A 100 W halogen lamp rides on a drawer inside a lamp box, and needs a duct round it that guides the drawer and the cooling air. Measure x from the lamp's axis, y from the front panel's inner face and z from the support's top, with the lamp's axis at z 33.5. The drawer is 58 mm wide, reaches z 60 and slides on the duct's floor; its guide is held from below by two M3 screws at (12,23.5) and (12,38.5). The support's M3 screws stand at (±31,10.5); a slotted bulkhead closes the rear at y 82.5, its flange lying at x -38.1 with M3 screws at y 74.5, z 16.5 and 61.5. Air comes from above and the right, the lamp's rim is at y 32, and its leads leave through a 12 mm grommet at right, y 38.5, z 59.5. Yearly need: 20.

Square aluminium tube is already the duct: four flat walls, no seams, and good conduction away from the lamp. The 76.2 mm size puts its left wall on the bulkhead's flange at 38.1 mm, and 69.85 mm inside leaves about 6 mm of air on each side of the drawer. I saw off 81.7 mm, which stops 0.8 mm short of the front panel.

The 3.175 mm wall is thick enough to tap M3 directly for support and bulkhead, so there are no nuts to reach inside. It also takes the countersinks for the guide's screws from below, so their heads end flush.

Three slots of 56 x 4.8 mm are milled in the top and three in the right wall, all between the front and the lamp's rim. Air must then pass the lamp on its way to the bulkhead.

One rear corner is chamfered 2 mm for the bulkhead's bend. The bend's inside radius is 1.6 mm, so the edges of a 1.2 mm chamfer would still foul it by 0.05 mm; at 2 mm they lie 0.4 mm past it. The tube stays bare, so its screws also earth it.

The model, in FreeCAD:

```python
"""Lamp house. Its origin is the lamp box's: the brief's zero point lies at (-24, 3.52, 38.52), and the axes run the same way."""

import FreeCAD as App
import Part
from FreeCAD import Vector

CLEARANCE = {2: 2.4, 3: 3.4, 4: 4.5, 8: 9}
COUNTERSINK_D = 6.9  # ISO 10642 M3, 0.1 below the face
FOOT_HEIGHT = 8
SHEET_T = 1.52
FLOOR_Z = FOOT_HEIGHT + SHEET_T
LAMP_X = -24
GROMMET = (12, 8, 16, 13.5, 2)  # hole, bore, flange, the lip that is pushed through, and their thickness
RAIL_X = 12
RAIL_Y = 22
RAIL_L = 25
RAIL_PITCH = 15
HOUSE_W, HOUSE_T, HOUSE_Y = 76.2, 3.175, 4.3
HOUSE_BLOCK = (69.85, 19.05, 29)  # both its ends are faced, since it sets the drawer's height
HOUSE_CHAMFER = 2  # clears the bulkhead's bend, 1.6 inside
HOUSE_Z = FLOOR_Z + HOUSE_BLOCK[2]
HOUSE_SCREWS = [(LAMP_X + side * 31, 14) for side in (-1, 1)]  # their tips stand beside the drawer's way
HOUSE_SLOTS, HOUSE_SLOT_L, HOUSE_SLOT_W = (11, 18, 25), 56, 4.763
HOUSE_GROMMET = (42, 98)
BULKHEAD_Y = 86
FLANGE_SCREWS = [(78, z) for z in (55, 100)]
LEFT = Vector(-1, 0, 0)
RIGHT = Vector(1, 0, 0)
REAR = Vector(0, 1, 0)
BELOW = Vector(0, 0, -1)
ABOVE = Vector(0, 0, 1)
SIDES = (-1, 1)


def hole(point, way, d, depth, lead=0):
    """A cutter that goes in at point, on a face that looks along way."""
    cutter = Part.makeCylinder(d / 2, depth, point, way * -1)
    if lead:
        cutter = cutter.fuse(Part.makeCone(d / 2 + lead, d / 2, lead, point, way * -1))
    return cutter


def slot(point, way, along):
    """A cutter for an air inlet, centred on point and long along its second direction."""
    r = HOUSE_SLOT_W / 2
    reach = along * (HOUSE_SLOT_L / 2 - r)
    tip = along * (HOUSE_SLOT_L / 2)
    side = REAR * r
    outline = Part.Wire([
        Part.LineSegment(point - reach + side, point + reach + side).toShape(),
        Part.Arc(point + reach + side, point + tip, point + reach - side).toShape(),
        Part.LineSegment(point + reach - side, point - reach - side).toShape(),
        Part.Arc(point - reach - side, point - tip, point - reach + side).toShape(),
    ])
    return Part.Face(outline).extrude(way * -HOUSE_T)


RAIL_SCREWS = [(LAMP_X + RAIL_X, RAIL_Y + RAIL_L / 2 + side * RAIL_PITCH / 2) for side in SIDES]

middle, right = HOUSE_Z + HOUSE_W / 2, LAMP_X + HOUSE_W / 2
left = right - HOUSE_W
length = BULKHEAD_Y - HOUSE_Y
inside = HOUSE_W - 2 * HOUSE_T

house = Part.makeBox(HOUSE_W, length, HOUSE_W, Vector(left, HOUSE_Y, HOUSE_Z))
house = house.cut(Part.makeBox(inside, length, inside, Vector(left + HOUSE_T, HOUSE_Y, HOUSE_Z + HOUSE_T)))
corner = [e for e in house.Edges if e.CenterOfMass.distanceToPoint(Vector(left, BULKHEAD_Y, middle)) < 0.01]
house = house.makeChamfer(HOUSE_CHAMFER, corner)

cutters = []
for y in HOUSE_SLOTS:  # air inlets
    cutters.append(slot(Vector(LAMP_X, y, HOUSE_Z + HOUSE_W), ABOVE, RIGHT))
    cutters.append(slot(Vector(right, y, middle), RIGHT, ABOVE))
cutters.append(hole(Vector(right, *HOUSE_GROMMET), RIGHT, GROMMET[0], HOUSE_T))
for x, y in HOUSE_SCREWS:
    cutters.append(hole(Vector(x, y, HOUSE_Z), BELOW, 3, HOUSE_T))
for y, z in FLANGE_SCREWS:
    cutters.append(hole(Vector(left, y, z), LEFT, 3, HOUSE_T))
for x, y in RAIL_SCREWS:
    cutters.append(hole(Vector(x, y, HOUSE_Z), BELOW, CLEARANCE[3], HOUSE_T, (COUNTERSINK_D - CLEARANCE[3]) / 2))
for cutter in cutters:
    house = house.cut(cutter)

result = house
Part.show(result)
```
